This cap brings a 6 mm power lead into a servo motor's housing, tight to IP67. Use the pad it sits on as z 0, x rearward from the pad's front edge, y from its middle.

The pad is 19 long and 20 wide. A plinth 1.5 high stands on it from x 3.1 to 13.0, 13.4 wide, with its front corners cut by 3.8. A 1 mm thick, 0.9 mm wide rubber gasket lies round it. M2 inserts are at x 2.9 and 16.6, y ±7.6.

Inside, the lead's socket must be held down and kept still: x 8.2 to 12.9, 13.2 wide, z 1.5 to 10.5. It plugs down onto four 1.5 mm pins, which stand up from the plinth at x 10.8 and reach z 6.5. The lead leaves forward at z 5.4. An M10 x 1 gland nut, 13.2 across, with its rear end at x -1.5, squeezes an 8.9 mm bush round it. A ferrule on the jacket, rim 7.2 x 0.3, must take a pull.

Keep below z 18. 50,000 a year.

One moulding in PBT-GF30 V0 does the work of cap, gland body and socket holder. The core forms the hollow, a slide forms the spigot, and the M10 x 1 thread is cut afterwards.

The tower is 12.4 mm high with a 1.8 mm roof, whose underside is 0.1 mm above the socket, so closing the cap pushes it home. Two ribs, 1.2 mm wide, reach 0.04 mm into the socket's place under the roof and press it against the rear wall. As wall and ribs are drafted, the nip is only about 0.02 mm, in the top of the socket; near its foot there is 0.2 mm of play, and there the pins keep it in place. Side walls are about 1.5 mm, and the tower's front corners are cut back to clear the screws.

Round the mouth a rebate 0.8 mm deep takes the 1 mm gasket, which gives 20% squeeze when the 2.5 mm foot is screwed down on the pad.

The spigot reaches x -6 with a 6.6 mm bore. Its end face has a recess, 7.4 mm across and 0.3 deep, so the ferrule's rim lies flush and can't be pushed in. The bush seals on the face round it, and a pull on the lead passes from the rim through the bush to the nut.

CAD program (CadQuery, mm):

```python
"""Power cap."""

import cadquery as cq

BODY_Z, BODY_L = 8.5, 73
BRACKET_Z = BODY_Z + BODY_L
MOULD_DRAFT = 1
M2_CLEAR = 2.2
LEAD_HEIGHT, FOOT_T, ROOF_T = 47.4, 2.5, 1.8
CAP_Y = 42
CAP_Z = 62.5
CAP_W = 20
CAP_TOP = 54.4
CAP_L = BRACKET_Z - CAP_Z
CAP_TOWER, CAP_ROOM, CAP_CHAMFER = (14.5, 16.6), (3, 13.1, 13.6), 3.8
CAP_COLLAR = (12.6, 0.6)  # behind the nut: diameter, length
CAP_SCREWS = [(x, y) for x in (2.9, 16.6) for y in (-7.6, 7.6)]
PLINTH_H = 1.5
PLINTH_PLAY = 0.1
REBATE_W = 1.35
REBATE_DEPTH = 0.8
GLAND_THREAD = 10
GLAND_BORE = 6.6
GLAND_ENTRY = 4.5
POWER_NUT_GAP = 1.5
FERRULE_RIM = (7.2, 0.3)
FERRULE_PLAY = 0.2
SOCKET_X = 8.2
NEST_RIB = (1.2, 5.9)
NEST_PRESS = 0.04


def section(points):
    """A closed outline; the third number rounds that corner."""
    s = cq.Sketch().polygon([p[:2] for p in points + points[:1]])
    for x, y, r in points:
        s = s.vertices(cq.selectors.NearestToPointSelector((x, y, 0))).fillet(r).reset()
    return s


def room_outline(room, grow, corner):
    """The mouth of an outlet, which its plinth, gasket and rebate follow."""
    front, back, half = room[0] - grow, room[1] + grow, room[2] / 2 + grow
    r, c = 1 + grow, corner + 0.6 * grow
    nose = [(front + c, half, r), (front, half - c, r), (front, c - half, r), (front + c, -half, r)]
    return section([(back, -half, r), (back, half, r), *nose])


def gland_spigot(foot_y, gap):
    # M10 x 1, cut after moulding
    tip = -gap - GLAND_ENTRY
    return (
        cq.Workplane("XZ", origin=(0, 0, LEAD_HEIGHT - foot_y))
        .polyline([(tip, 0), (tip, GLAND_THREAD / 2 - 0.5), (tip + 0.5, GLAND_THREAD / 2), (1, GLAND_THREAD / 2), (1, 0)])
        .close()
        .revolve(360, (0, 0, 0), (1, 0, 0))
    )


def gland_bore(foot_y, gap, room):
    tip, (rim_d, rim_t) = (-gap - GLAND_ENTRY, 0, LEAD_HEIGHT - foot_y), FERRULE_RIM
    bore = (
        cq.Workplane("YZ", origin=tip)
        .circle(GLAND_BORE / 2)
        .extrude(gap + GLAND_ENTRY + room[0] + 1.2, taper=0.5)
    )
    # The ferrule's rim lies flush in this recess, and the bush seals on the face round it
    recess = (
        cq.Workplane("YZ", origin=tip)
        .circle((rim_d + FERRULE_PLAY) / 2)
        .extrude(rim_t, taper=MOULD_DRAFT)
    )
    return bore.union(recess)


def outlet_room(room, height, corner):
    """The hollow of an outlet, with the rebate for its gasket"""
    hollow = (
        cq.Workplane("XY")
        .placeSketch(room_outline(room, 0, corner))
        .extrude(height - ROOF_T, taper=MOULD_DRAFT)
        .faces(">Z")
        .edges()
        .fillet(0.6)
    )
    rebate = (
        cq.Workplane("XY")
        .placeSketch(room_outline(room, REBATE_W - PLINTH_PLAY, corner))
        .extrude(REBATE_DEPTH)
    )
    return hollow.union(rebate)


def make_power_cap():
    height, (length, width), (screw_x, screw_y) = CAP_TOP - CAP_Y, CAP_TOWER, CAP_SCREWS[1]

    # The tower's corners stand clear of the screws
    half = [
        (0, screw_y - 0.6, 0.7),
        (screw_x - 0.6, screw_y - 2.3, 1.5),
        (screw_x + 2.3, screw_y - 2.3, 1.9),
        (screw_x + 2.3, width / 2, 0.8),
        (length - 0.4, width / 2, 0.8),
        (length, screw_y - 2, 1),
    ]
    tower = (
        cq.Workplane("XY")
        .placeSketch(section([(x, -y, r) for x, y, r in half] + half[::-1]))
        .extrude(height, taper=MOULD_DRAFT)
        .faces(">Z")
        .edges()
        .fillet(0.4)
    )
    foot = (
        cq.Workplane("XY", origin=(CAP_L / 2, 0, 0))
        .placeSketch(cq.Sketch().rect(CAP_L, CAP_W).vertices().fillet(1).reset())
        .extrude(FOOT_T, taper=MOULD_DRAFT)
    )
    collar = (
        cq.Workplane("YZ", origin=(-CAP_COLLAR[1], 0, LEAD_HEIGHT - CAP_Y))
        .circle(CAP_COLLAR[0] / 2)
        .extrude(CAP_COLLAR[1] + 0.5)
        .cut(cq.Workplane("XY").box(CAP_W, CAP_W, height).translate((0, 0, -height / 2)))
    )
    cap = (
        tower.union(foot)
        .union(gland_spigot(CAP_Y, POWER_NUT_GAP))
        .union(collar)
        .cut(outlet_room(CAP_ROOM, height, CAP_CHAMFER))
    )

    # Ribs of the socket's nest
    rib_w, rib_y = NEST_RIB
    rib_l = width / 2 - rib_y - 1
    rib_x = SOCKET_X + NEST_PRESS - rib_w / 2
    ribs = (
        cq.Workplane("YX", origin=(0, 0, height - ROOF_T))
        .pushPoints([(rib_y + rib_l / 2, rib_x), (-rib_y - rib_l / 2, rib_x)])
        .rect(rib_l, rib_w)
        .extrude(height - ROOF_T - PLINTH_H - 0.3, taper=0.5)
    )
    gate_recess = cq.Workplane("XY").box(2.2, 4.6, 0.6).translate((length - 4.2, 0, height))
    screw_holes = cq.Workplane("XY").pushPoints(CAP_SCREWS).circle(M2_CLEAR / 2).extrude(FOOT_T)

    return (
        cap.union(ribs)
        .cut(gland_bore(CAP_Y, POWER_NUT_GAP, CAP_ROOM))
        .cut(gate_recess)
        .cut(screw_holes)
    )


result = make_power_cap()
```
